This pin is the lower pivot of a spring unit that helps hold up a robot's arm. Measure from the outer face of the cast-iron boss that holds it, outward positive. The boss has a 48 mm bore running back to −47 mm. Behind it lies a recess 56 mm across and 7 mm deep, mostly closed by the machine's side wall once the boss's plate is bolted on.

Outside, a thrust washer with a 48.4 mm bore lies within the first 4 mm. Then comes a needle bearing of 40 mm bore and 40 mm width, from +4 to +44, whose inner ring must be clamped by a cap with an M12 screw on the axis. The spring unit pulls square to the pin with up to 24 kN and swings slowly as the arm leans. Dusty halls, three shifts. 600 a year.

The pull acts at the bearing's middle, 20 mm beyond the step down to 40 mm. There it bends the pin to 24,000 × 20 / 6,283 = 76 MPa, or about 230 with a notch factor of three. Tempered 42CrMo4 bar carries that with ample margin and needs no later heat treatment. The pin is turned, and its seats are ground. The inner corner at the step down to 40 mm has a radius of 0.5 mm, as a notch factor of three doesn't cover a sharp one; the bearing ring's own 0.6 mm corner clears that.

It goes in from behind. A head of 55 mm by 7 mm fills the recess, so the pin can't move outward, and the side wall stops it going back. The seat is 48.06 mm, a press fit of 0.06 mm, and runs 4 mm past the boss to carry the thrust washer.

The journal is 39.7 mm long, 0.3 mm shorter than the bearing ring, so the cap bears on the ring and not on the pin. The M12 thread is 24 mm deep and its drill stops short of the loaded step.

The model, in OpenSCAD:

```openscad
// Balancer pin. It lies along Z, outward positive; the boss's outer face is at z = 354, and the back of the head at z = 300.

$fn = 96;

BALANCER_Y = 378;
LEAD_IN = 0.8;
ABOVE = 8;  // a feature clears this much over its plane

CHEEK_SEAT = 300;
HEAD_D = 55;
HEAD_END = CHEEK_SEAT + 7;
JOURNAL_D = 40;
PIN_SEAT_D = 48;
EYE_HALF = 20;
JOURNAL_START = BALANCER_Y - EYE_HALF;
JOURNAL_END = BALANCER_Y + EYE_HALF - 0.3;
STEP_R = 0.5;  // in the loaded inner corner; the bearing ring's own corner is 0.6

// cap screw
SCREW_D = 12;
SCREW_PITCH = 1.75;
SCREW_DEPTH = 24;

// The turned piece, with a lead-in on every outer corner.
module blank() {
    head_r = HEAD_D / 2;
    seat_r = (PIN_SEAT_D + 0.06) / 2;
    journal_r = JOURNAL_D / 2;

    rotate_extrude()
        polygon(concat(
            [
                [0, CHEEK_SEAT],
                [head_r - LEAD_IN, CHEEK_SEAT],
                [head_r, CHEEK_SEAT + LEAD_IN],
                [head_r, HEAD_END - LEAD_IN],
                [head_r - LEAD_IN, HEAD_END],
                [seat_r, HEAD_END],
                [seat_r, JOURNAL_START - LEAD_IN],
                [seat_r - LEAD_IN, JOURNAL_START]
            ],
            [for (k = [0:12]) let (a = 270 - 7.5 * k)
                [journal_r + STEP_R + STEP_R * cos(a),
                 JOURNAL_START + STEP_R + STEP_R * sin(a)]],
            [
                [journal_r, JOURNAL_END - LEAD_IN],
                [journal_r - LEAD_IN, JOURNAL_END],
                [0, JOURNAL_END]
            ]
        ));
}

// A tapped hole down from z = 0, with the drill's cone at the bottom.
module tapped(m, depth, pitch) {
    d = m - pitch;
    drilled = depth + 3 * pitch;

    rotate_extrude()
        polygon([
            [0, -drilled - 0.3 * d],
            [d / 2, -drilled],
            [d / 2, -depth],
            [m / 2, -depth],
            [m / 2, ABOVE],
            [0, ABOVE]
        ]);
}

difference() {
    blank();
    translate([0, 0, JOURNAL_END])
        tapped(SCREW_D, SCREW_DEPTH, SCREW_PITCH);
}
```
